A gantry's rack beam runs lengthwise midway between its two main beams. Each end of it needs a crossbar to sit on; 24 crossbars a year.

Datum is the rack beam's centre line and its underside. The main beams are 90 mm wide, their centres 235 mm to either side, and their undersides are level with the datum. The crossbar sits below them, against the inner faces of the posts. The rack beam is 80 mm square, with two 8 mm slots underneath, 20 mm either side of its centre, for M8 screws from below. Corner brackets with M8 screws join the crossbar to all three beams.

The beam's ends butt on other pieces, so its lengthwise push does not come here. What comes is weight, and the tipping from an end-stop hit: about 650 N up or down at mid-span. The drive's pinion also pushes sideways on a rack along the beam's side: at most about 1000 N, 80 mm above the datum.

The crossbar must join three beams at one level and let two screws pass upward through it. A 45 x 45 mm slotted profile in 6063-T6 does this with its top face flush under all three. It is sawn to 470 mm, so each end reaches the centre line of a main beam.

Two 9 mm holes go right through, 20 mm either side of the middle, in line with the rack beam's slots. They run down the centre of the bar's own 10 mm slots, so the drill cuts only the two floors between slot and core. Thick washers bridge the slot below.

Each screw sees about 325 N from weight and end-stop hit. The pinion's push tips the beam over its lower edge with 80 Nm, which puts up to 1.35 kN more on the screw 60 mm from that edge. That makes about 1.7 kN, still little for M8. To hold the push by friction, at 0.15, the two screws must clamp with some 7 kN between them, which M8 gives easily. The side slots take the corner brackets, so no other holes are needed. The anodised bar needs no further finish.

The model, in FreeCAD:

```python
"""Inner tie: the crossbar, drawn along z from one sawn end, with y pointing down. The brief's datum lies at y = -22.5, z = 235."""

import FreeCAD as App
import Part
from FreeCAD import Vector

X, Y, Z = Vector(1, 0, 0), Vector(0, 1, 0), Vector(0, 0, 1)
BOTH = (-1, 1)
CLEAR = {8: 9}
SERIES = {45: (10, 4.5, 20, 7.5, 12.5, 10.2, 2.2)}
SLOT = 22.5  # from the middle of a 90 face to its slots
POST_Y = 235
RACK_BEAM_SLOT = 20


def holes(mouths, way, d, depth):
    return [Part.makeCylinder(d / 2, depth, Vector(*p), way) for p in mouths]


def profile(cell, length):
    mouth, lip, chamber, straight, depth, core, wall = SERIES[cell]
    floor = chamber / 2 - (depth - straight)

    bar = Part.makeBox(cell, cell, length, Vector(-cell / 2, -cell / 2, 0))
    bar = bar.makeFillet(2, [e for e in bar.Edges if abs(e.CenterOfMass.z - length / 2) < 0.001])

    half = [(floor, -depth), (chamber / 2, -straight), (chamber / 2, -lip), (mouth / 2, -lip), (mouth / 2, 1)]
    outline = half + [(-x, y) for x, y in half[::-1]]
    points = [Vector(x, cell / 2 + y, 0) for x, y in outline]
    slot = Part.Face(Part.makePolygon(points + points[:1])).extrude(Z * length)

    corner = (cell - chamber) / 2 - 2 * wall
    start = cell / 2 - wall - corner
    void = Part.makeBox(corner, corner, length, Vector(start, start, 0))

    cuts = [Part.makeCylinder(core / 2, length)]
    for k in range(4):
        cuts.append(slot.rotated(Vector(0, 0, 0), Z, 90 * k))
        cuts.append(void.rotated(Vector(0, 0, 0), Z, 90 * k))
    return bar.cut(cuts)


TIE_HOLES = [(0, SLOT, POST_Y + s * RACK_BEAM_SLOT) for s in BOTH]

tie = profile(45, 2 * POST_Y)
tie = tie.cut(holes(TIE_HOLES, -Y, CLEAR[8], 2 * SLOT))  # for the rack beam

result = tie
Part.show(result)
```
